A cable trough runs beside a welded steel box beam on cantilever arms. This part joins one arm to the beam's upright web, which is flat and 12 mm thick. The arm is a steel tube, 60 mm wide and 40 mm high, that stands square to the web; take its centre line as the datum. Trough, cables and chain put about 300 N on it, 360 mm out from the web. Arm and web are structural steel, and the joint is never undone. Gussets on the web start 40 mm above the centre line; below it the web is free for 150 mm. The machine works indoors among welding dust, and 384 are needed a year.

The load makes 300 N × 0.36 m = 108 N m at the web. Welded on directly, the 40 mm high tube would pull and push on the thin web with 108 / 0.04 = 2.7 kN. A foot 160 mm high cuts that to about 0.7 kN.

Most of the height goes below the tube, where the foot presses on the web. It stands 10 mm above the tube, which stays 10 mm clear of the gussets, and 110 mm below it. At 70 mm wide it leaves 5 mm on each side of the tube for a fillet weld. With 0.7 kN at the end of the 110 mm overhang, the 10 mm plate sees about 64 MPa, which is low for S355.

A plain rectangle without holes needs only a saw cut from flat bar. Its edges are broken 0.25 mm for hands and paint.

The model, in FreeCAD:

```python
"""Bracket foot. Its back lies on the web at z = 0, y runs up, and the arm's centre line meets it at x = 0, y = 50."""

import FreeCAD as App
import Part
from FreeCAD import Vector

EDGE_BREAK = 0.25  # on cut edges that a hand meets; those that no chamfer mill passes are dressed by hand before painting
BRACKET_FOOT = (70, 160, 10)

length, width, thickness = BRACKET_FOOT
bar = Part.makeBox(length, width, thickness, Vector(-length / 2, -width / 2, 0))

result = bar.makeChamfer(EDGE_BREAK, bar.Edges)
Part.show(result)
```
